- Covers the charging socket of a swimming robot and keeps it dry at 1 m depth.
- 150 are needed a year.
- Charge port, aluminium: thread M12 × 1, 5.8 mm deep from its top face, which is 23 mm across and 21 mm over two flats.
- In that face, a seat 15.8 mm wide and 1.15 mm deep holds an O-ring of 12 × 1.5 mm; a plain mouth of 12.6 mm goes down to 1.7 mm.
- The socket's rim stands 5.5 mm below the face and mustn't be touched.
- Students take the part off for every charge, with wet hands and no tools.

This cover comes off at every charge, so it has to thread easily and suit fingers. I turn it from acetal, which runs smoothly in an aluminium thread and can't short the socket.

The M12 × 1 stem is 5 mm long: it stays 0.5 mm above the socket's rim and still grips more than two full turns below the plain mouth. A 0.7 mm chamfer starts the fine thread.

The head is 21 mm across. Between its flutes it covers the 15.8 mm O-ring seat with 2.6 mm to spare, and its flat underside stops on the port's face, so the ring is squeezed by 23% however hard it is tightened. A height of 8 mm gives fingertips room, and the top edge is rounded to 1.5 mm so that it doesn't press into the hand.

A smooth side would miss the need for wet hands: wet fingers have only about half the friction of dry ones, so they could slip on a cover that a dry hand has closed. The side therefore has eight flutes for the fingertips, 1 mm deep, milled from top to bottom with a 4 mm ball-nosed cutter; at the bottom of each the head still covers the O-ring seat by 1.6 mm.

The model, in FreeCAD:

```python
"""Knob."""

import FreeCAD as App
import Part
from FreeCAD import Vector
import math

PANEL_THREAD = 12
KNOB_THREAD_L = 5
KNOB_D, KNOB_H, KNOB_ROUND = 21, 8, 1.5
FLUTES, FLUTE_DEPTH, FLUTE_D = 8, 1, 4  # a hold for wet fingers


def stem(d, length):
    """A threaded stem's outline from its end to its shoulder at 0."""
    return [Vector(d / 2 - 0.7, 0, -length), Vector(d / 2, 0, 0.7 - length), Vector(d / 2, 0, 0)]


round_start = Vector(KNOB_D / 2, 0, KNOB_H - KNOB_ROUND)
round_end = Vector(KNOB_D / 2 - KNOB_ROUND, 0, KNOB_H)
round_middle = Vector(
    KNOB_D / 2 - KNOB_ROUND + KNOB_ROUND * math.cos(math.pi / 4),
    0,
    KNOB_H - KNOB_ROUND + KNOB_ROUND * math.sin(math.pi / 4),
)

bottom = Vector(0, 0, -KNOB_THREAD_L)
side = Part.makePolygon([bottom, *stem(PANEL_THREAD, KNOB_THREAD_L), Vector(KNOB_D / 2, 0, 0), round_start])
rounding = Part.Arc(round_start, round_middle, round_end).toShape()
top = Part.makePolygon([round_end, Vector(0, 0, KNOB_H), bottom])
profile = Part.Face(Part.Wire([*side.Edges, rounding, *top.Edges]))
knob = profile.revolve(Vector(0, 0, 0), Vector(0, 0, 1), 360)

# the flutes run out at both ends of the head
flute = Part.makeCylinder(FLUTE_D / 2, 3 * KNOB_H, Vector(KNOB_D / 2 - FLUTE_DEPTH + FLUTE_D / 2, 0, -1.5 * KNOB_H))
for i in range(FLUTES):
    knob = knob.cut(flute.rotated(Vector(0, 0, 0), Vector(0, 0, 1), i * 360 / FLUTES))

result = knob
Part.show(result)
```
